Bearing housing that slides along a frame to tighten a belt; 2,000 a year, outdoors. Datum: the bearing's centre; x along the frame, y along the shaft.

- Bearing: 90 mm sphere, 24 mm wide, swivels 2 degrees and must be changeable by hand. Grease hole at y = -6.4. A 3 mm pin at y = +6.5, 70 degrees up from x, stands 1.3 mm proud and must limit creep.
- Rail: flat top 65 mm below, 75 mm wide and 40 mm deep.
- Cover channel: underside 98 mm above, flanges reaching down to 63 mm, about 58 mm apart at the root and 61 lower down.
- Screw: M16 along x, 81 mm above, in a nut 28 mm square and 24 long that must float but not turn.
- Grease nipple: 1/4-28 UNF.
- Stops: 680 mm apart, for 500 mm of travel.
- Belt pull: 4.2 kN along x.

The shape joins a spherical seat, feet, a guided head and a nut pocket, which suits one sand casting in iron. It parts at mid-width, with 1 degree of draft.

The pull lies 81 mm below the screw and tips the housing. The feet are flat to 66 mm from the centre and the head to 74, so each way carries 4.2 × 81 / 140 = 2.4 kN. The feet end at 72 mm, which leaves about 537 mm of travel.

The slide is milled 77 mm wide, with lugs 10 mm deep. The head's top is milled 1 mm below the cover, and an ear 56 mm wide runs between the flanges.

The seat is turned to 90 H7. Two rear slots, 29 mm wide and 94 across, admit the bearing edgewise. They lie at 60 degrees, clear of the pull, and their walls stop the pin.

The nut's pocket is open at the top and 26 mm long, with crowned end walls, so the nut stays square when the housing tips. A drilled port feeds a groove behind the seat.

CAD program (CadQuery, mm):

```python
"""Housing."""

from math import radians, sqrt, tan
import cadquery as cq

CHANNEL_W = 75
CHANNEL_H = 40
CHANNEL_T = 5
PAD_T = 4
RAIL_TOP = PAD_T + CHANNEL_H
FRAME_H = 212
SCREW_Z = 190
BLOCK_W, BLOCK_L = 28, 24  # travelling nut
OUTER_D = 90
OUTER_W = 24
FEED_Z = 6.4
CENTRE_H = 65
DRAFT, EDGE_R, ROOT_R = 1, 2, 3
BODY_R, BODY_L, BODY_W, BODY_LOW = 63, 114, 36, -62
HEAD_L, HEAD_W, HEAD_LOW = 126, 41, 48.5
HEAD_TOP = FRAME_H - CHANNEL_T - RAIL_TOP - CENTRE_H - 1  # milled; it bears under the top channel when the pull tips it
CAST_STOCK = 2.5
SKID_L, SKID_LOW = 160, 64  # the head runs on inside the top channel
RAMP_L, RAMP_ANGLE = 6, 15  # cast lead-ins at both ends of the slide and the head
EAR_L, EAR_W, EAR_LOW, EAR_BEVEL = 48, 56, 66, 6  # runs between the top channel's flanges, clear of their roots
SHOE_IN, SHOE_OUT, SHOE_W, SHOE_T, LUG_H = 26, 72, 96, 11, 10
SHOE_ROOT, SHOE_FLARE, SHOE_RISE, SHOE_R, SWEEP_R, BLEND_R = -34, 13, 4.5, 4, 10, 18
SLIDE_W = CHANNEL_W + 2
HOLLOW_W, HOLLOW_R, HOLLOW_LOW, HOLLOW_TOP = 18, BODY_R - 0.5, 17, HEAD_LOW - 0.5
SEAT_D, THROAT_D, MOUTH_D = OUTER_D + 0.03, 87.5, 95  # sphere 90 H7
SEAT_W = OUTER_W
SLOT_W, SLOT_L, SLOT_ANGLE = 29, 94, 60  # loading slots at the rear, clear of the belt's pull and the shaft's weight
BOSS_L, BOSS_H, BOSS_RAMP = 143, 29, 12
GROOVE_Y, GROOVE_W, GROOVE_D = -FEED_Z, 4, 93  # grease groove
PORT_Y = -5
PORT_D = 6.35
PORT_DEPTH = 8
PORT_CORE = 5.5
PORT_DRILLED = 11
DUCT_D, DUCT_DEPTH = 3, 20
SCREW_UP = SCREW_Z - RAIL_TOP - CENTRE_H
POCKET_L, POCKET_W, POCKET_LOW = BLOCK_L + 2, BLOCK_W + 2 * EDGE_R, SCREW_UP - BLOCK_W / 2 - 2
TROUGH_W, CROWN_R = 20, 150


def drafted(outline, depth):
    """An outline raised from the parting toward -y, with draft."""
    end = outline.offset2D(-depth * tan(radians(DRAFT)), "intersection")[0]
    block = cq.Solid.makeLoft([outline, end.moved(cq.Location((0, 0, depth)))])
    return cq.Workplane(obj=block).rotate((0, 0, 0), (1, 0, 0), 90)


def pad(outline, depth):
    """An outline raised from the parting toward -y, with draft and a rounded edge."""
    return drafted(outline, depth).faces("<Y").edges().fillet(EDGE_R)


def above(place):
    """A block standing on the plane of a location, to cut off what lies over it."""
    block = cq.Workplane().box(4 * SKID_L, 4 * SKID_L, SKID_L, centered=(True, True, False))
    return block.val().moved(place)


def shoe():
    """One of the housing's four feet, sweeping up into the side and the face of the body."""
    top, low, side, face = SHOE_T - CENTRE_H, -CENTRE_H - LUG_H, BODY_L / 2, BODY_W / 2
    front = cq.Wire.makePolygon(
        [(SHOE_IN, SHOE_ROOT), (SHOE_IN, low), (SHOE_OUT, low), (SHOE_OUT, top - SHOE_R),
         (SHOE_OUT - SHOE_FLARE, top - SHOE_R + SHOE_FLARE), (side - 1, SHOE_ROOT)], close=True)
    front = front.fillet2D(BLEND_R, [v for v in front.Vertices() if top < v.Y < SHOE_ROOT - 1])
    front = front.fillet2D(SHOE_R, [v for v in front.Vertices() if v.Y < top])

    end = cq.Wire.makePolygon(
        [(0, 0, SHOE_ROOT + 1), (0, 1 - face, SHOE_ROOT + 1), (0, -face - EDGE_R, top + SHOE_RISE),
         (0, -SHOE_W / 2, top), (0, -SHOE_W / 2, low - 1), (0, 0, low - 1)], close=True)
    end = end.fillet2D(SWEEP_R, [v for v in end.Vertices() if top + 1 < v.Z < SHOE_ROOT])
    end = end.fillet2D(SHOE_R, [v for v in end.Vertices() if low < v.Z < top + 1])

    sweep = cq.Workplane("YZ").add(end).toPending().extrude(SHOE_OUT + 1)
    foot = drafted(front, SHOE_W / 2 + 1).intersect(sweep)
    skin = [e for f in foot.faces().vals() if f.normalAt().y < -0.1 for e in f.Edges()]
    rim = [e for e in skin if sum(e.isSame(o) for o in skin) == 1 and e.Center().z < SHOE_ROOT - 1]
    return foot.newObject(rim).fillet(EDGE_R)


def head():
    """Half of the housing's head, with the ear that runs inside the top channel."""
    high = 2 * HEAD_TOP - HEAD_LOW
    outline = cq.Wire.makePolygon(
        [(-HEAD_L / 2, HEAD_LOW), (HEAD_L / 2, HEAD_LOW), (HEAD_L / 2, SKID_LOW), (SKID_L / 2, SKID_LOW),
         (SKID_L / 2, high), (-SKID_L / 2, high), (-SKID_L / 2, SKID_LOW), (-HEAD_L / 2, SKID_LOW)], close=True)
    outline = outline.fillet2D(SHOE_R, outline.Vertices())
    ear = cq.Workplane().center(0, HEAD_TOP).rect(EAR_L, 2 * (HEAD_TOP - EAR_LOW)).val()
    ear = ear.fillet2D(SHOE_R, ear.Vertices())

    half = pad(outline, HEAD_W / 2).union(pad(ear, EAR_W / 2))
    ear_root = cq.selectors.BoxSelector(
        (-EAR_L / 2 - 1, -HEAD_W / 2 - 0.1, EAR_LOW - 1),
        (EAR_L / 2 + 1, -HEAD_W / 2 + 0.1, 2 * HEAD_TOP - EAR_LOW + 1), boundingbox=True)
    half = half.edges(ear_root).fillet(ROOT_R)

    ramps = [cq.Location((end * (SKID_L / 2 - RAMP_L), 0, HEAD_TOP))
             * cq.Location((0, 0, 0), (1, 0, 0), DRAFT)
             * cq.Location((0, 0, 0), (0, 1, 0), end * RAMP_ANGLE) for end in (1, -1)]
    for top in (cq.Location((0, 0, HEAD_TOP + CAST_STOCK), (1, 0, 0), DRAFT),
                cq.Location((0, EAR_BEVEL - EAR_W / 2, HEAD_TOP), (1, 0, 0), 45), *ramps):
        half = half.cut(above(top))
    return half


def housing_blank():
    """The outside of the casting, parted at y = 0."""
    # the round of the body blends into its straight sides
    side, reach = BODY_L / 2, BODY_R + BLEND_R
    blend_y = sqrt(reach**2 - (side + BLEND_R) ** 2)
    x, y = (side + BLEND_R) * BODY_R / reach, blend_y * BODY_R / reach
    body = (
        cq.Workplane()
        .moveTo(side, BODY_LOW)
        .lineTo(side, -blend_y)
        .tangentArcPoint((x, -y), relative=False)
        .threePointArc((BODY_R, 0), (x, y))
        .tangentArcPoint((side, blend_y), relative=False)
        .lineTo(side, EAR_LOW)
        .lineTo(-side, EAR_LOW)
        .lineTo(-side, blend_y)
        .tangentArcPoint((-x, y), relative=False)
        .threePointArc((-BODY_R, 0), (-x, -y))
        .tangentArcPoint((-side, -blend_y), relative=False)
        .lineTo(-side, BODY_LOW)
        .close()
        .val()
    )
    body = body.fillet2D(SHOE_R, [v for v in body.Vertices() if abs(v.Y) > HEAD_LOW])

    bosses = (  # the lathe's jaws grip them
        cq.Workplane()
        .polyline([(BOSS_RAMP - BOSS_L / 2, 0), (BOSS_L / 2 - BOSS_RAMP, 0), (BOSS_L / 2, BOSS_RAMP),
                   (BOSS_L / 2, BODY_W / 2), (-BOSS_L / 2, BODY_W / 2), (-BOSS_L / 2, BOSS_RAMP)])
        .close()
        .extrude(BOSS_H / 2, both=True)
        .edges()
        .filter(lambda e: e.Center().y > 1)
        .fillet(EDGE_R)
    )
    return (
        shoe()
        .mirror("YZ", union=True)
        .union(pad(body, BODY_W / 2))
        .union(head())
        .mirror("XZ", union=True)
        .union(bosses)
    )


def seat_room(throat):
    """The cored opening: a mouth in each face, and the two loading slots at the rear."""
    room = (
        cq.Workplane()
        .moveTo(0, -BODY_W)
        .lineTo(MOUTH_D / 2, -BODY_W)
        .lineTo(MOUTH_D / 2, -SEAT_W / 2 - ROOT_R)
        .tangentArcPoint((MOUTH_D / 2 - ROOT_R, -SEAT_W / 2), relative=False)
        .lineTo(throat / 2, -SEAT_W / 2)
        .lineTo(throat / 2, SEAT_W / 2)
        .lineTo(MOUTH_D / 2 - ROOT_R, SEAT_W / 2)
        .tangentArcPoint((MOUTH_D / 2, SEAT_W / 2 + ROOT_R), relative=False)
        .lineTo(MOUTH_D / 2, BODY_W)
        .lineTo(0, BODY_W)
        .close()
        .revolve(360, (0, 0, 0), (0, 1, 0))
    )
    slots = (
        cq.Workplane("XZ")
        .transformed(rotate=(0, 0, SLOT_ANGLE))
        .rect(SLOT_L, SLOT_W)
        .extrude(-BODY_W)
        .edges("|Y")
        .fillet(EDGE_R)
    )
    return room.union(slots)


def nut_room():
    """The cored trough of the screw, and the nut's pocket; its end walls are crowned, so the nut stays square when the housing tips."""
    low, high = POCKET_LOW, POCKET_LOW + 2 * TROUGH_W
    x_low, x_high = (POCKET_L / 2 + CROWN_R - sqrt(CROWN_R**2 - (z - SCREW_UP) ** 2) for z in (low, high))
    pocket = (
        cq.Workplane("XZ")
        .moveTo(-x_low, low)
        .lineTo(x_low, low)
        .threePointArc((POCKET_L / 2, SCREW_UP), (x_high, high))
        .lineTo(-x_high, high)
        .threePointArc((-POCKET_L / 2, SCREW_UP), (-x_low, low))
        .close()
        .extrude(POCKET_W / 2, both=True)
        .edges()
        .fillet(EDGE_R)
    )
    trough = (
        cq.Workplane("YZ")
        .center(0, SCREW_UP + TROUGH_W / 2)
        .slot2D(2 * TROUGH_W, TROUGH_W, 90)
        .extrude(SKID_L / 2 + TROUGH_W, both=True)
    )
    return pocket.union(trough)


def slide_mouths():
    """The cored flare at each end of the slide, into which its milled faces run out."""
    slope = tan(radians(RAMP_ANGLE))
    return (
        cq.Workplane("YZ", origin=(SHOE_OUT - RAMP_L - CAST_STOCK / slope, 0, -CENTRE_H - CAST_STOCK - LUG_H))
        .rect(SLIDE_W - 2 * CAST_STOCK, 2 * LUG_H)
        .workplane(offset=2 * CAST_STOCK / slope)
        .center(0, 2 * CAST_STOCK)
        .rect(SLIDE_W + 2 * CAST_STOCK, 2 * LUG_H)
        .loft()
        .mirror("YZ", union=True)
    )


def side_hollows():
    """The cored hollows under the head, where the ring shows between two ribs."""
    # centre of the rounding between the ring and the top of the hollow
    reach = HOLLOW_R + SHOE_R
    z = HOLLOW_TOP - SHOE_R
    x = sqrt(reach**2 - z**2)
    return (
        cq.Workplane("XZ")
        .moveTo(SHOE_OUT, HOLLOW_LOW)
        .lineTo(SHOE_OUT, HOLLOW_TOP)
        .lineTo(x, HOLLOW_TOP)
        .tangentArcPoint((x * HOLLOW_R / reach, z * HOLLOW_R / reach), relative=False)
        .tangentArcPoint((sqrt(HOLLOW_R**2 - HOLLOW_LOW**2), HOLLOW_LOW), relative=False)
        .close()
        .extrude(HOLLOW_W / 2, both=True)
        .faces("|Y")
        .edges()
        .fillet(EDGE_R)
        .mirror("YZ", union=True)
    )


def make_housing():
    housing = housing_blank()
    for room in (seat_room(THROAT_D), nut_room(), side_hollows(), slide_mouths()):
        housing = housing.cut(room)
    slide = cq.Workplane(origin=(0, 0, -CENTRE_H - LUG_H)).box(3 * SHOE_OUT, SLIDE_W, 2 * LUG_H)
    housing = housing.cut(slide).cut(above(cq.Location((0, 0, HEAD_TOP))))
    housing = housing.cut(cq.Workplane("ZX").sphere(SEAT_D / 2))
    housing = housing.cut(cq.Workplane("ZX", origin=(0, GROOVE_Y, 0)).cylinder(GROOVE_W, GROOVE_D / 2))
    for d, depth in ((PORT_D, PORT_DEPTH), (PORT_CORE, PORT_DRILLED), (DUCT_D, DUCT_DEPTH)):
        housing = housing.cut(cq.Workplane("YZ", origin=(BODY_R, PORT_Y, 0)).circle(d / 2).extrude(-depth))
    return housing


result = make_housing()
```
